This core carries the flux and the cast cage of a six-pole induction motor's rotor.
- Stator: 36 slots, bore 96 mm, 70 mm long. The air gap is to be 0.35 mm all round.
- Shaft: 22 mm across, with a small step at the front that stops the core. The joint passes up to 12 N m and has no key.
- Cage: aluminium A380, die cast through the core under pressure. A380 conducts less than half as well as pure aluminium, so the bars need about 1,850 mm² of section altogether to hold the slip at 5%. The end rings cover the core's ends from 52 to 94.7 mm across.
- Flux: about 1.6 mWb a pole.
- The motor starts under load, so it must not lock in any position at standstill.
- The outside is finished after casting, on the shaft.
- Yearly number: 20,000.

The cage decides the slots. A380 needs 1,850 mm² of bar, so 44 slots hold 42 mm² each. They are deep, 16.4 mm, and taper from 3.6 to 1.6 mm inward. That keeps the teeth between them about 2.9 mm wide all the way down, and the flux has an even path.

The slots are closed, so the metal can't escape while the cage is cast. The bridge over each is 0.75 mm as stamped, wide enough to punch in 0.5 mm sheet. Finishing the outside to 95.3 mm thins it to 0.4 mm, which limits the flux that leaks across.

The 140 sheets of M400-50A are interlocked in the die, each turned a little, 10° in all. That is one stator slot, so no bar lines up with a single slot mouth and the rotor doesn't lock at standstill.

The bore is 0.018 mm under the shaft on the radius. Heated by 200 K it grows by 22 × 0.000012 × 200 = 0.05 mm and slides on.

The model, in CadQuery:

```python
"""Rotor core."""

import cadquery as cq

BODY_R = 11
CORE_L = 70
STATOR_BORE_R = 48
AIR_GAP = 0.35
ROTOR_TIGHT = 0.018
ROTOR_R = STATOR_BORE_R - AIR_GAP
BARS = 44
SKEW = 10
BAR_TOP, BAR_TOP_R, BAR_FOOT, BAR_FOOT_R = ROTOR_R - 2.2, 1.8, ROTOR_R - 16, 0.8


def rotor_bars():
    """Closed, pear-shaped slots, skewed by one stator slot."""
    top, a, foot, b = BAR_TOP, BAR_TOP_R, BAR_FOOT, BAR_FOOT_R
    bar = (
        cq.Workplane("XY")
        .moveTo(top, -a)
        .threePointArc((top + a, 0), (top, a))
        .lineTo(foot, b)
        .threePointArc((foot - b, 0), (foot, -b))
        .close()
        .twistExtrude(CORE_L, SKEW)
        .val()
    )
    return cq.Workplane("XY").polarArray(0, 0, 360, BARS).eachpoint(lambda loc: bar.moved(loc))


stock = 0

core = (
    cq.Workplane("XY")
    .circle(ROTOR_R + stock)
    .circle(BODY_R - ROTOR_TIGHT - stock)
    .extrude(CORE_L)
    .cut(rotor_bars())
)

result = core
```
